The filter tray of a pool-cleaning robot hangs under its hull on two turning latches, worked with wet fingers. Depths are below the hull's underside.

- A fixed post, 6.3 mm across and 7 mm long, is the pivot.
- The tray's plate lies against the hull, 2.5 mm thick. Its slot is 16 x 37 mm with round ends, centred on the post. The latch must pass this slot when open and hold the plate when shut, a quarter turn away.
- Under the plate is a round well, 41 mm across, open at 11 mm depth. Nothing may stand out of it.
- A spring, 12 mm across, sits round the post and pushes the latch up with 60 N from 5 mm depth.
- The latch must stop by itself at both ends of its turn.
- The tray with its load weighs 38 N, shared by two latches.
- Two seals of soft closed-cell sponge, squeezed from 12 to 8.5 mm between tray and hull, push the tray down as well. Together they bear on at most 4,500 mm² of the hull.
- Sand and chlorinated water. 4,000 a year.

The bar is 35 x 14 mm. Turned across the slot, it reaches 9.5 mm under the plate on each side. The two springs give 120 N against a tray of 38 N, which leaves 82 N to squeeze the seals, or 18 kPa on 4,500 mm². Soft sponge can take up to 35 kPa at a quarter squeeze, and would then push the tray off the hull. The tray stays tight only if the seals are ordered in a sponge that takes 18 kPa or less when squeezed by 29%.

I mould it in acetal, which slides well on the plate. The bar is 2.5 mm thick. With 30 N at each edge of the slot, its weakest section sees at most 31 MPa, even without the hub's help.

When open, the spring lifts the latch until its hub meets the hull, 0.5 mm up. The bar's upper edges are ramps 0.9 mm high, so it still slides under the plate.

The hub, 15 mm square, turns inside the slot. Two opposite corners are fully rounded and pass. The other two are nearly sharp and meet the slot's sides 4.5° beyond each end of the quarter turn.

The bar is 1 mm narrower than the hub, so that it also passes the slot when the latch is turned to its open stop, where it clears the edges by 0.15 mm. A bar of 36 x 15 mm would fit the slot only within 2.7° of straight. At the stop its ends would lie about 0.3 mm over the slot's edges, and the tray would catch.

Two ribs, 8 mm long and 5.5 mm high, give the fingers a hold and end 0.5 mm inside the well.

The model, in CadQuery:

```python
"""Latch. A quarter-turn bar with ramps. Its hub has two round corners, and two square ones that stop it in the tray's slot.

Drawn shut, with the post on the z axis and the slot along y. z points up, and the hull's underside is at z = 22 (FLOOR_Z).
"""

import math
import cadquery as cq

DRAFT = 1  # on the finger ribs and the hub's recess
WALL = 2.5
FLOOR_Z = 22
TRAY_Z = 11
LATCH_SIZE = (35, 14)  # narrower than the hub, so that the bar clears the tray's slot at the open stop
LATCH_HUB = 15
LATCH_Z = 17
LATCH_RIB_PITCH = 25
LATCH_PLAY = 0.5
LATCH_RAMP = (2.4, 0.9)


def slope(height, angle):
    return abs(height) * math.tan(math.radians(angle))


def pad(size, corner, root, tip, draft):
    """A rectangular pad, rib or pocket along z, of that size at its root and smaller at its tip."""
    outlines = []
    for z, k in ((root, 0), (tip, slope(tip - root, draft))):
        outline = cq.Sketch().rect(size[0] - 2 * k, size[1] - 2 * k).vertices().fillet(corner - k).reset()
        outlines.append(outline.moved(cq.Location((0, 0, z))))
    return cq.Workplane("XY").placeSketch(*outlines).loft(ruled=True)


top, wide, (run, rise) = FLOOR_Z - WALL, LATCH_SIZE[1], LATCH_RAMP
hub = (
    cq.Workplane("XY", origin=(0, 0, top - rise))
    .rect(LATCH_HUB, LATCH_HUB)
    .extrude(rise + WALL - LATCH_PLAY)
    .edges("|Z")
    .edges(">(1,1,0) or <(1,1,0)")
    .fillet(1)
    .edges("|Z")
    .edges(">(1,-1,0) or <(1,-1,0)")
    .fillet(LATCH_HUB / 2 - 0.1)
)
recess = cq.Workplane("XY", origin=(0, 0, FLOOR_Z)).circle(11.4 / 2).extrude(top - FLOOR_Z, taper=DRAFT)
latch = (
    pad(LATCH_SIZE, wide / 2 - 0.1, LATCH_Z, top - rise, 0)
    .union(pad(LATCH_SIZE, wide / 2 - 0.1, top - rise, top, math.degrees(math.atan2(run, rise))))
    .union(hub)
    .cut(recess)
)
rib = pad((8, 2.4), 1.1, LATCH_Z, TRAY_Z + 0.5, DRAFT)
for x in (-LATCH_RIB_PITCH / 2, LATCH_RIB_PITCH / 2):  # finger ribs
    latch = latch.union(rib.translate((x, 0, 0)))
latch = latch.cut(cq.Workplane("XY", origin=(0, 0, LATCH_Z)).circle(6.6 / 2).extrude(FLOOR_Z - LATCH_Z))

result = latch
```
